- Carries an airbrush's air-throttle fitting on the underside of the barrel. It is fixed there for good.
- Datum: the barrel's axis. The boss stands square to it on a plain cylinder 11 mm in diameter, over a 4.5 mm hole.
- The fitting screws in from below. Its shoulder seats 10.2 mm from the datum, and its M5 x 0.5 male thread reaches inward to 6.0 mm.
- Just inside the shoulder the fitting has a 5.5 mm register, then a 4 x 1 mm O-ring in a groove of 4 mm root diameter, lying 8.4 to 9.7 mm from the datum.
- A 4.2 mm flange on the throttle screw moves inside, between 4.6 and 6.0 mm.
- Air at up to 5 bar; spanner torque when the fitting is tightened.
- Yearly need: 15,000.

The boss has to become one with the barrel, so it is turned from brass and silver-soldered on. A saddle of the barrel's own 11 mm diameter is milled in its foot. The foot is 7.8 mm across round a 5 mm thread, which gives the solder a ring 1.2 to 1.4 mm wide.

The mouth is bored to 5.6 mm for 1.9 mm. Over a 4 mm groove root that leaves 0.8 mm for the 1 mm O-ring, a 20% squeeze. A 60° lead-in stops the edge from cutting the ring.

Below the mouth, the M5 thread runs right through, so the screw's flange passes freely. About four turns engage.

The outside sweeps in from the foot in a hollow curve and ends at 7.3 mm. The thinnest wall, beside the O-ring bore, is about 0.5 mm, ample for 5 bar. Plating follows soldering.

The part in CadQuery (millimetres):

```python
"""Throttle boss.

The origin is the middle of the rim on which the fitting's shoulder seats.
Z points away from the barrel, so down in use; the barrel's axis runs along X at z = -10.2.
"""

from math import hypot, radians, sqrt, tan

import cadquery as cq

BARREL_D, BODY_L = 11, 78
RING_W, LAND, LEAD = 1.3, 0.5, 0.25  # a 1 mm O-ring's groove, the land that keeps it off the lead-in, and that lead-in a side
BOSS_L, BOSS_TOP = 10.2, -7
BOSS_D, RIM_D = 7.8, 7.3
WAIST_START, WAIST_R = -5.2, 7
BOSS_SOCKET_D = 5
BOSS_MOUTH_D, BOSS_MOUTH_END = 5.6, -LAND - RING_W - 0.1

# The middle of the waist's hollow arc
dr, dz = (RIM_D - BOSS_D) / 2, -WAIST_START
chord = hypot(dr, dz)
sagitta = WAIST_R - sqrt(WAIST_R**2 - (chord / 2) ** 2)
waist = (
    (BOSS_D + RIM_D) / 4 - sagitta * dz / chord,
    WAIST_START / 2 + sagitta * dr / chord,
)

# Half section, with the socket, the mouth and the cone that eases an O-ring in
boss = (
    cq.Workplane("XZ")
    .moveTo(BOSS_SOCKET_D / 2, BOSS_TOP)
    .lineTo(BOSS_D / 2, BOSS_TOP)
    .lineTo(BOSS_D / 2, WAIST_START)
    .threePointArc(waist, (RIM_D / 2, 0))
    .lineTo(BOSS_MOUTH_D / 2 + LEAD, 0)
    .lineTo(BOSS_MOUTH_D / 2, -LEAD / tan(radians(30)))
    .lineTo(BOSS_MOUTH_D / 2, BOSS_MOUTH_END)
    .lineTo(BOSS_SOCKET_D / 2, BOSS_MOUTH_END)
    .close()
    .revolve(360, (0, 0), (0, 1))
)

# The barrel's saddle
barrel = (
    cq.Workplane("YZ")
    .center(0, -BOSS_L)
    .circle(BARREL_D / 2)
    .extrude(BODY_L, both=True)
)

result = boss.cut(barrel)
```
